- Dresses the slanting part of a screen's post, and gives the ties of the screen's cable a seat that spares the post's paint.
- Post: painted steel tube, 25.4 mm across. The stretch between its two bends is straight for about 178 mm.
- Datum: the middle of that stretch, on the tube's axis.
- Two nylon ties, 3.6 mm wide, go round post and cover at -22 and +67 mm along the axis and hold a 7 mm cable.
- The post is already fixed at both ends, so the cover must go on from the side, by hand and without tools.
- It must stay on before the ties are pulled. Indoors, wiped with disinfectant.
- Quantity: 60 a year.

Since the tube has no free end, the cover is a split sleeve that snaps on sideways. Its bore is the tube's 25.4 mm and its mouth is 24 mm wide, so the bore grips the tube to about 4 mm past its middle. To go on, each lip spreads by 0.7 mm. For a 3.3 mm wall on a mean radius of 14.35 mm the strain is about 1.65 x 0.82 x 0.7 / 14.35² = 0.5%, which PA12 takes easily.

The length is 170 mm. That leaves about 4 mm at each end before the bends begin, where a straight sleeve would no longer lie on the tube, and both ties sit well inside it. The outside is 32 mm, with 1.5 mm chamfers at the ends.

The cover alone doesn't spare the paint all the way round. The lips' outer edges end 10.6 mm past the tube's middle, and the tube reaches 12.7 mm, so a tight tie would press on the bare post in the mouth, over about 5 mm of its girth. So a piece of clear polyurethane protection film, 10 mm along the post and 20 mm round it, is stuck on the post in the mouth under each tie, once the cover is on and before the ties are pulled. The post lies bare for 31 mm of its girth between the lips, so the film fits there, and it stands out about 3 mm on each side of the tie.

It is printed in nylon powder standing on its end, then smoothed and painted to match the post. An extrusion would suit the section, but 60 pieces of 170 mm are only about 10 m a year.

The part in FreeCAD (millimetres):

```python
"""Support cover. Snaps over the post from the front. In its mouth, film on the post keeps the ties off the paint."""

import FreeCAD as App
import Part
from FreeCAD import Vector

SUPPORT_D = 25.4
COVER_D, COVER_L, COVER_MOUTH = 32, 170, 24  # on the slanted part of the post
CHAMFER = 1.5


def half_section(points):
    """The face in the XZ plane that a turned shape is revolved from: points are (radius, z)."""
    # drawn on the -x side, so that the seam falls in the mouth
    outline = [Vector(-r, 0, z) for r, z in points]
    return Part.Face(Part.makePolygon(outline + outline[:1]))


cover = half_section([
    (SUPPORT_D / 2, -COVER_L / 2),
    (COVER_D / 2 - CHAMFER, -COVER_L / 2),
    (COVER_D / 2, -COVER_L / 2 + CHAMFER),
    (COVER_D / 2, COVER_L / 2 - CHAMFER),
    (COVER_D / 2 - CHAMFER, COVER_L / 2),
    (SUPPORT_D / 2, COVER_L / 2),
]).revolve(Vector(0, 0, 0), Vector(0, 0, 1), 360)
mouth = Part.makeBox(COVER_D, COVER_MOUTH, COVER_L, Vector(-COVER_D, -COVER_MOUTH / 2, -COVER_L / 2))
cover = cover.cut(mouth)

result = cover
Part.show(result)
```
